Three of a robot arm's pivots each have two opposed taper bearings on one pin, and something must set how tightly they run. That is this part: 900 a year.

It lies on the pin, between the facing ends of the two inner rings. The pin is 39.98 mm in diameter. The inner rings' end faces are 47 mm across, and nominally 5 mm apart. The housing's lip around them has a 60 mm bore and doesn't turn with the pin. An end cap clamps the whole row of rings on the pin with about 40 kN.

The true gap varies with the depth of the bearing seats and the bearings' own widths, so each pivot has to be adjusted when it is built. After that the setting must hold for years without attention. The space is greased and sealed.

An adjusting nut could work loose over the years. A solid ring can't, so the setting is made by its length.

It is turned from C45 tube, 47 mm outside to match the inner rings' faces, which also leaves 6.5 mm to the housing's lip. The bore is 40.1 mm and slides on the pin. It is made 6 mm long; the fitter measures the pivot, and has one end of the ring faced to suit and chamfered anew. A ring made at the nominal 5 mm would have nothing to face off: the bearings' width tolerances alone can open the gap to about 5.6 mm, and too short a ring lets the cap squeeze the bearings too tight. The last 0.4 mm is for the depth of the seats. Turned C45 is left unhardened, so that a lathe can face it to the last hundredth.

All edges have 0.5 mm chamfers, which keep burrs out of the joint. They leave a contact face from 41.1 to 46 mm, about 335 mm², and 40 kN presses on it with 119 MPa. The steel carries that without settling. It lives in grease, so oil is protection enough.

CAD program (build123d, mm):

```python
"""Preload ring. Lies between two cones; it is faced to suit at assembly, and so sets their preload."""

from build123d import *

PIN_D = 40
CONE_RIB = 47
NARROW_SEAT = 2.5
FACING_STOCK = 1  # over the nominal gap; what the pivot doesn't need is faced off at assembly


def outline(points, radius=0):
    """A polygon with rounded corners, facing up."""
    turn = sum(a[0] * b[1] - b[0] * a[1] for a, b in zip(points, [*points[1:], points[0]]))
    with BuildSketch() as sketch:
        Polygon(*(points if turn > 0 else points[::-1]), align=None)
        if radius:
            fillet(sketch.vertices(), radius)
    return sketch.sketch


def turned(points, on=Location(), mode=Mode.ADD):
    """Revolves a profile of (diameter, z) about z."""
    revolve(on * (Plane.XZ * outline([(d / 2, z) for d, z in points])), Axis(on), mode=mode)


outer = CONE_RIB
inner = PIN_D + 0.1
length = 2 * NARROW_SEAT + FACING_STOCK

with BuildPart() as part:
    turned([(inner, 0), (outer, 0), (outer, length), (inner, length)])
    chamfer(part.edges().filter_by(GeomType.CIRCLE), 0.5)

result = part.part
```
